Background: a robot vacuum's drive wheel runs beside its gear case. This part joins the tyre to the axle.

Distances are along the axle from the gear case's face.

- Axle: steel, 3.6 mm across, knurled from 11.2 to 16 mm, ending at 16.5 mm. It thickens to 3.97 mm at 10.8 mm.
- A bearing housing 11.6 mm across reaches out to 9.4 mm, and its bush to 10.5 mm. The bush must not rub.
- A pin boss, 4.8 mm across and 18 mm off the axis, reaches out to 1.2 mm.
- Tyre: rubber, from 0.5 to 17.5 mm, with a free bore of 54.2 mm and a groove 0.8 mm deep round its middle.
- A wall stands at 19.5 mm, and the edge of the floor's opening, through which the wheel reaches, at 18.8 mm.
- Torque 0.4 N·m at peak, radial load 10 N.
- Dust and damp floors.
- 120,000 a year.

The bearing housing reaches inside the wheel, so the rim is a cup: open toward the gear case, with a 2 mm floor on the far side. It is moulded in ABS and parts round its bead.

The tyre's seat is 55.4 mm across, which stretches the rubber by 2 %. A bead 0.8 mm high fills the tyre's groove and keeps it from walking off.

The hub is 8 mm across and stops 0.2 mm short of the bush. Its bore is blind, so the axle stops on the floor. The bore is 3.4 mm, so that the knurl bites 0.1 mm deep all round. A bore of 3.59 mm would be only 0.01 mm under the axle, which is less than a moulded bore varies: the knurl would hardly bite, and the wheel could slip. At 0.4 N·m the knurl carries 222 N over about 54 mm², or 4 MPa.

Six ribs, 1.2 mm thick and 3 mm high, stiffen the floor, which carries the torque from hub to ring. They end 2 mm short of the bush.

The part in build123d (millimetres):

```python
"""Rim. The gear case's face is z = 0, and the brief's distances run from it toward -z."""

import math
from functools import cache
from build123d import *

WALL = 2
DRAFT = 0.6
LEAD_IN = 0.3
RIM_R = 27.7
RIM_BORE_R = 25.3
TYRE_W = 17
TYRE_GAP = 0.5
AXLE_END_D = 3.6
AXLE_Z = (-16.5, -10.8, 12.8, 15)
BUSH_Z = (-10.5, 0)


def tan(degrees):
    return math.tan(math.radians(degrees))


def outline(points, radius=0):
    """A sketch through corners (x, y) or (x, y, radius)."""
    face = Face(Wire.make_polygon([p[:2] for p in points]))
    for x, y, r in ((*p, radius)[:3] for p in points):
        if r:
            face = face.fillet_2d(r, [face.vertices().sort_by_distance((x, y, 0))[0]])
    return face if face.normal_at().Z > 0 else -face


def oblong(x0, x1, y0, y1, radius=0):
    return outline([(x0, y0), (x1, y0), (x1, y1), (x0, y1)], radius)


def rise(sketch, z0, z1, draft=DRAFT):
    """The sketch, laid at z0 and extruded to z1; it narrows on the way by the draft, or widens if that is negative."""
    solid = Solid.extrude(sketch.moved(Pos(0, 0, z0)), (0, 0, z1 - z0))
    if not draft:
        return solid
    flanks = [face for face in solid.faces() if abs(face.normal_at().Z) < 0.5]
    return solid.draft(flanks, Plane((0, 0, z0), z_dir=(0, 0, z1 - z0)), draft)


def post(at, d, z0, z1, draft=0):
    """A round boss or hole, d across at z0."""
    plane, far = Plane((*at, z0), z_dir=(0, 0, z1 - z0)), d / 2 - abs(z1 - z0) * tan(draft)
    return Solid.make_cone(d / 2, far, abs(z1 - z0), plane) if draft else Solid.make_cylinder(d / 2, abs(z1 - z0), plane)


def lead_in(at, d, mouth, way, size=LEAD_IN):
    """The chamfer at the mouth of a hole that runs up (1) or down (-1) from there."""
    return post(at, d + 2 * size + 0.2, mouth - way * 0.1, mouth + way * (size + 0.1), 45)


def spin(profile, start=0, end=360, at=(0, 0)):
    """A profile in radius and z, revolved from one angle to another."""
    return Solid.revolve(Plane.XZ * outline(profile), end - start, Axis.Z).moved(Pos(*at) * Rot(0, 0, start))


def turned(shape, degrees):
    return shape.moved(Rot(0, 0, degrees))


def join(*features):
    add(list(features))


def cut(*features):
    add(list(features), mode=Mode.SUBTRACT)


RIM_Z0, RIM_Z1 = -TYRE_GAP - TYRE_W, -TYRE_GAP
RIM_MIDDLE = (RIM_Z0 + RIM_Z1) / 2


def rim_seat(r):
    """The tyre's seat, with a bead round its middle."""
    return [(r, RIM_Z0), (r + 0.1, RIM_MIDDLE - 1.6), (r + 0.8, RIM_MIDDLE - 0.8), (r + 0.8, RIM_MIDDLE + 0.8), (r + 0.1, RIM_MIDDLE + 1.6), (r, RIM_Z1)]


@cache
def make_rim():
    hub_end = BUSH_Z[0] - 0.2
    with BuildPart() as rim:
        add(spin([(0, RIM_Z0), *rim_seat(RIM_R), (RIM_BORE_R, RIM_Z1), (RIM_BORE_R - 0.2, RIM_Z0 + WALL), (4.1, RIM_Z0 + WALL), (4, hub_end), (0, hub_end)]))
        join(*[turned(rise(oblong(3.5, RIM_BORE_R + 0.5, -0.6, 0.6), RIM_Z0 + 1, RIM_Z0 + WALL + 3, 0), 60 * k) for k in range(6)])
        cut(post((0, 0), AXLE_END_D - 0.2, AXLE_Z[0], 0), lead_in((0, 0), AXLE_END_D - 0.2, hub_end, -1, 0.6))  # the axle's knurl bites 0.1 deep in here, and its end stops on the floor
    return rim.part


result = make_rim()
```
